- Fixed axle for the idler pulley of a toothed belt that drives a fast vertical carriage.
- Datum: outer face of the front bearing, z = 0; sizes run rearward.
- Two ball bearings, 12 × 28 × 8, at 0 to 8 and 20 to 28, with a sleeve between them. Their inner rings are 17 across.
- A second sleeve from 28 to 39. Both sleeves are C45, 17 across with a 12.1 bore.
- Support plate from 39 to 59, with a 12 bore.
- Lock nut M12 × 1, 8 thick, behind the plate. It must clamp the whole row.
- In front, the pulley's cover has a hole of 24 that turns round the axle.
- The axle is reached from the front to stop it turning while the nut is tightened.
- Load: 2200 N across the axle at z = 14, as both belt strands pull with up to 1100 N.
- Indoors, 40 a year.

The pulley overhangs its plate, so bending comes first: 2200 N × 25 mm = 55 N m at the plate's face. The 12 mm shank alone would see 324 MPa, too near C45's yield. Clamped into one column 17 mm across, shank and sleeves see at most 114 MPa from bending. That takes about 13 kN from the nut, still to be tested. The nut's pull adds about 115 MPa to both: the sleeves reach 230 MPa in compression, and the shank, with 80 MPa of bending at its surface, 195 MPa in tension. Both stay below C45's yield of about 340 MPa.

I turn it from C45 in one piece with a head 17 mm across and 5 mm thick. The head covers the inner ring but stays clear of the 24 mm hole turning round it. A 6 mm hexagon socket in the head takes the key that holds the axle.

The shank is 69 mm long, so the thread passes the nut by 2 mm. A 10.4 mm relief ahead of the thread lies at the plate's rear, away from the bending. It also gives the grinding wheel a run-out: the 12 mm seat is ground for the bearings. At the head the wheel has none, and the corner is drawn sharp: the drawing must allow a radius there, 0.3 mm at most, so that the front bearing still seats against the head.

CAD program (CadQuery, mm):

```python
"""Idler axle. z = 0 is the front bearing's outer face; the head points to +z, so the brief's rearward sizes are negative here."""

import cadquery as cq

SMALL_BEARING = (12, 28, 8)
WALL_Y = 48
WALL_T = 20
BELT_Y = 23
IDLER_W = 28
AXLE_SOCKET = (6, 4)
IDLER_AXLE_L = IDLER_W / 2 + WALL_Y - BELT_Y + WALL_T + 10
LEAD_IN = 0.5  # chamfer on the seat's rear end and the head's edges

SEAT_R = SMALL_BEARING[0] / 2

# M12 x 1, its relief, shaft seats 6001
profile = [
    (0, -IDLER_AXLE_L),
    (6 - 0.8, -IDLER_AXLE_L),
    (6, 0.8 - IDLER_AXLE_L),
    (6, 9.5 - IDLER_AXLE_L),
    (5.2, 9.5 - IDLER_AXLE_L),
    (5.2, 12 - IDLER_AXLE_L),
    (SEAT_R - LEAD_IN, 12 - IDLER_AXLE_L),
    (SEAT_R, 12 - IDLER_AXLE_L + LEAD_IN),
    (SEAT_R, 0),
    (8.5 - LEAD_IN, 0),
    (8.5, LEAD_IN),
    (8.5, 5 - LEAD_IN),
    (8.5 - LEAD_IN, 5),
    (0, 5),
]

axle = cq.Workplane("XZ").polyline(profile).close().revolve(360, (0, 0), (0, 1))

head = cq.Workplane("XY", origin=(0, 0, 5))
bore = head.circle(AXLE_SOCKET[0] / 2).extrude(-(AXLE_SOCKET[1] + 1))
socket = (
    cq.Workplane("XY", origin=(0, 0, 5))
    .polygon(6, AXLE_SOCKET[0], circumscribed=True)
    .extrude(-AXLE_SOCKET[1])
    .rotate((0, 0, 0), (0, 0, 1), 30)
)

result = axle.cut(bore).cut(socket)
```
